- Closes the back of a floor-standing switchgear cabinet, and comes off for cabling and service.
- Dusty plant rooms with splashing water, IP54. The loss inside must leave through the cabinet's skin.
- Datum: the middle of the frame's rear opening.
- A foam seal, 702 × 1525 mm outside and 12 mm wide, lies on its inner face. Squeezed, it pushes with 4406 × 12 × 0.015 = 793 N.
- M6 screws: six outside the seal, at x = ±382 and z = -657, 0 and 657; two inside it, at x = 0 and z = ±743, with sealing washers and in blind threads.
- An M6 earth stud is welded to its inner face before coating, at x = -60 and z = -688.
- Room: the skids end at z = -808 and the roof's edge hangs down to z = 789. The roof is 800 mm wide. The side walls' edges begin 14.5 mm behind the cover's inner face, and the blocks in the frame's corners 11.5 mm behind it.
- The whole cabinet may weigh 180 kg.
- 200 a year.

A vent would need a filter, and in a dusty room somebody would have to clean it. This cover is therefore one closed sheet that seals all round and gives off heat over its whole face.

It is a shallow tray of 1.2 mm DC01, lasered and folded on four sides, then powder coated. The face weighs 0.796 × 1.594 × 1.2 × 7.85 = 12 kg; 1.5 mm sheet would add 3 kg to a cabinet with a tight limit.

The folds are 12 mm deep. They stiffen the edges between screws 657 mm apart, where a flat sheet this thin would bow away from the foam. They also end 3.7 mm before the side walls and 0.7 mm before the corner blocks, so they must not be folded deeper.

At 796 × 1594 mm the tray stays 2 mm inside the roof's width on each side, 2 mm over the skids and 1 mm under the roof's edge.

The eight holes are 7 mm, which gives the M6 screws half a millimetre all round for the tolerances of a welded frame.

The model, in CadQuery:

```python
"""Rear cover. y points up and z out of the cabinet; the origin is the middle of the outer face, 9 mm below the brief's datum."""

import cadquery as cq

WIDTH = 800  # over the roof; the depth is the same
PANEL_T = 1.2  # cover, walls and roof
SKIN = WIDTH / 2 - 2  # half the cover's width
FOLD = 12  # folded edge of the panels
PLINTH = 100
ROOF_UNDER = 1716
MID = (PLINTH + ROOF_UNDER) / 2
PANEL_H, PANEL_Z = 1594, 899
COVER_SCREW_X, SCREW_PITCH = 382, 657
SCREW_ZS = [MID + k * SCREW_PITCH for k in (-1, 0, 1)]
MIDDLE_SCREW_ZS = [MID + s * 743 for s in (-1, 1)]  # in the lower and upper edges of the cover; the walls have the same
PANEL_HOLE = 7


def channel(across, along, depth, t):
    """Sheet with two edges folded toward -z, the bends along y; the flanges run on past the bends."""
    length = along - 4 * t - 1
    base = cq.Workplane("XY", origin=(0, 0, -depth))
    outer = base.box(across, length, depth, centered=(True, True, False)).edges("|Y and >Z").fillet(2 * t)
    inner = (
        base.box(across - 2 * t, length, depth - t, centered=(True, True, False))
        .edges("|Y and >Z")
        .fillet(t)
    )
    flanges = (
        base.pushPoints([(s * (across - t) / 2, 0) for s in (-1, 1)])
        .rect(t, along - 2 * t - 0.6)
        .extrude(depth - 2 * t)
    )
    return outer.cut(inner).union(flanges)


def tray(w, h, depth, t):
    """Sheet with four folded edges toward -z and relieved corners; its outer face lies on z = 0."""
    sides = channel(w, h, depth, t)
    ends = channel(h, w, depth, t).rotate((0, 0, 0), (0, 0, 1), 90)
    return sides.union(ends)


result = (
    tray(2 * SKIN, PANEL_H, FOLD, PANEL_T)
    .faces(">Z")
    .workplane(origin=(0, 0, 0))
    .pushPoints(
        [(s * COVER_SCREW_X, z - PANEL_Z) for s in (-1, 1) for z in SCREW_ZS]
        + [(0, z - PANEL_Z) for z in MIDDLE_SCREW_ZS]
    )
    .hole(PANEL_HOLE)
)
```
